Grass is cut here by small free-swinging blades, three under each of a mower's two discs. A blade hangs on a shoulder 6 mm across and 1.5 mm long, 64 mm from the disc's axis, and turns at 2,800 rpm. Its tip must sweep past 85 mm from the axis, or a strip stays uncut between the discs, but must stay inside 94 mm, where the guard begins and the two discs' blades would meet. It should fold back when it strikes a stone. It lives in wet grass, and the owner replaces it, so it must be cheap and last as long as it can. We need 120,000 a year, plus spares.

A thin strip is enough, because the spin holds it out: 2.5 g at a radius of 72.5 mm pulls with 16 N. The weakest section, across the hole, has about 5.9 mm² and sees under 3 MPa. So 0.6 mm sheet will do, and light blades hit stones gently.

Stainless 420 resists wet grass and still hardens to hold an edge. The blank is stamped, hardened and then ground.

It is 35 mm long and 18 wide. The hole sits 9 mm from one end, which puts the tip at 64 + 26 = 90 mm, between the two limits. At 6.2 mm the hole leaves 0.2 mm of play on the shoulder, so the blade swings freely.

Both long edges are ground at 17 degrees. When one is dull, the owner turns the blade over and the other edge leads.

The model, in FreeCAD:

```python
"""Blade."""

import math
import FreeCAD as App
import Part
from FreeCAD import Vector


def tan(degrees):
    return math.tan(math.radians(degrees))


BLADE = (35, 18, 0.6)
BLADE_EYE = 9
BLADE_BEVEL = 17  # degrees


def make_blade():
    """Both long edges cut, so that it can be turned over."""
    long, wide, thick = BLADE
    run = thick / tan(BLADE_BEVEL)
    points = [(-wide / 2, 0), (wide / 2, 0), (wide / 2 - run, thick), (run - wide / 2, thick)]
    profile = Part.makePolygon([Vector(-BLADE_EYE, y, z) for y, z in points + points[:1]])
    blade = Part.Face(profile).extrude(Vector(long, 0, 0))
    return blade.cut(Part.makeCylinder(6.2 / 2, 2, Vector(0, 0, -1)))


result = make_blade()
Part.show(result)
```
